This wheel turns the outermost of three concentric shafts in a robot's forearm, and also houses the rear bearing of the next shaft inside.

Measure forward from the rear end of the pinion's teeth.
- Pinion: 26 teeth, module 2, 20° pressure angle, 20 mm wide, axis 96 mm away.
- Inner shaft's bearing: 62 mm outside, 14 mm wide, from 7 to 21 mm. It must be held from behind.
- Outer shaft: a 50 mm tube that starts at 25 mm. It has a 14 × 28 mm key, standing 2.5 mm out of the tube, with its middle at 44 mm, and a 4.1 mm hole opposite the key for fixing the wheel lengthwise.
- The wheel enters the gearbox through a 150 mm opening.
- 49 N m at peak, 1,260 rpm, in grease. One per robot, 1,000 robots a year.

With 26 teeth on the pinion and 96 mm between axes at module 2, the wheel gets 70 teeth and measures 144 mm over the tips. It clears the opening by 3 mm all round. The teeth are 18 mm wide, 1 mm inside the pinion's at each end.

The bearing sits in a 62 mm seat, 20 mm deep, cut from the toothed end, so it takes hardly any extra length. A circlip groove behind the bearing holds it against the seat's floor.

Forward of that, a 74 mm hub runs to 58 mm overall and gives the tube 34 mm of its 50 mm bore, with a keyway. A tapped M6 hole through the 12 mm hub wall faces the hole in the tube, for a dog-point screw.

The steel is 16MnCr5, hobbed, broached and tapped soft, then case-hardened and ground.

The model, in FreeCAD:

```python
"""J4 centre gear, the wheel on the outermost shaft. J5 is the next shaft inside, J6 the innermost.

z runs forward from the wheel's toothed end, which lies 1 mm forward of the rear end of the pinion's teeth.
In places along the forearm, that end of the pinion's teeth is at 215.
"""

import math
import FreeCAD as App
import Part
from FreeCAD import Vector

X, Z = Vector(1, 0, 0), Vector(0, 0, 1)


def sin(degrees):
    return math.sin(math.radians(degrees))


def cos(degrees):
    return math.cos(math.radians(degrees))


LEAD_IN = 0.8
KEY_WIDTH, KEY_HEIGHT, KEY_DEPTH = 14, 6, 3.5  # DIN 6885: width, height, depth in the shaft
SLIP = 0.02
CIRCLIP_D, CIRCLIP_WIDTH = 65, 2.15
BACKLASH = 0.12
MODULE, TEETH, WIDTH = 2, 70, 18
BORE, HUB, LENGTH = 50, 74, 58
NEST_D, NEST_DEPTH = 62, 20  # diameter and depth of a seat in the bore's mouth
CENTRE_GEAR_Z = {"J4": 216, "J5": 182}
J5_BEARING_Z = CENTRE_GEAR_Z["J5"] + 40
J4_DOG = Vector(-BORE / 2, 0, 259)  # a set screw's dog pins the J4 centre gear to its tube here
SET_SCREW_D = 6


def keyway(start, end):
    """A hub's keyway, toward +x."""
    top = BORE / 2 - KEY_DEPTH + KEY_HEIGHT + 0.3
    return Part.makeBox(top, KEY_WIDTH, end - start, Vector(0, -KEY_WIDTH / 2, start))


def flank(module, teeth, backlash=BACKLASH):
    """An involute flank from root to tip: radius, and the angle from the tooth's middle in degrees."""
    pitch = module * teeth / 2
    base, root, tip = pitch * cos(20), pitch - 1.25 * module, pitch + module

    def involute(r):
        angle = math.acos(min(base / r, 1))
        return math.tan(angle) - angle

    half = (math.pi * module / 2 - backlash) / (2 * pitch) + involute(pitch)
    return [(r, math.degrees(half - involute(r))) for r in (root + (tip - root) * k / 4 for k in range(5))]


def spline(points):
    curve = Part.BSplineCurve()
    curve.interpolate(points)
    return curve.toShape()


# toothed rim
side, step = flank(MODULE, TEETH), 360 / TEETH
rising, falling = ([Vector(r * cos(a), sign * r * sin(a), 0) for r, a in side] for sign in (-1, 1))
root, foot = side[0]
tip = side[-1][0]
tooth = [
    spline(rising),
    Part.Arc(rising[-1], Vector(tip, 0, 0), falling[-1]).toShape(),
    spline(falling[::-1]),
    Part.LineSegment(falling[0], Vector(root * cos(step - foot), root * sin(step - foot), 0)).toShape(),
]
edges = [edge.rotated(Vector(0, 0, 0), Z, k * step) for k in range(TEETH) for edge in tooth]
rim = Part.Face(Part.Wire(edges)).extrude(Z * WIDTH)

# hub
hub = Part.makeCylinder(HUB / 2, LENGTH - WIDTH, Z * WIDTH)
hub = hub.makeChamfer(0.5, [e for e in hub.Edges if e.CenterOfMass.z > LENGTH - 0.1])
wheel = rim.fuse(hub).removeSplitter()

# bore, with the bearing's nest in its mouth
entry = (NEST_D + SLIP) / 2
wheel = wheel.cut([
    Part.makeCylinder(BORE / 2, LENGTH),
    Part.makeCone(BORE / 2, BORE / 2 + LEAD_IN, LEAD_IN, Z * (LENGTH - LEAD_IN)),
    Part.makeCylinder(entry, NEST_DEPTH),
    Part.makeCone(entry + LEAD_IN, entry, LEAD_IN),
])
wheel = wheel.cut(keyway(0, LENGTH))

# circlip groove
groove_z = J5_BEARING_Z - CENTRE_GEAR_Z["J4"]  # the bearing's face
wheel = wheel.cut(Part.makeCylinder(CIRCLIP_D / 2, CIRCLIP_WIDTH, Z * (groove_z - CIRCLIP_WIDTH)))

# set screw thread
screw_start = Vector(-HUB / 2 - 1, 0, J4_DOG.z - CENTRE_GEAR_Z["J4"])
wheel = wheel.cut(Part.makeCylinder(SET_SCREW_D / 2, 15 + 1, screw_start, X))

result = wheel.removeSplitter()
Part.show(result)
```
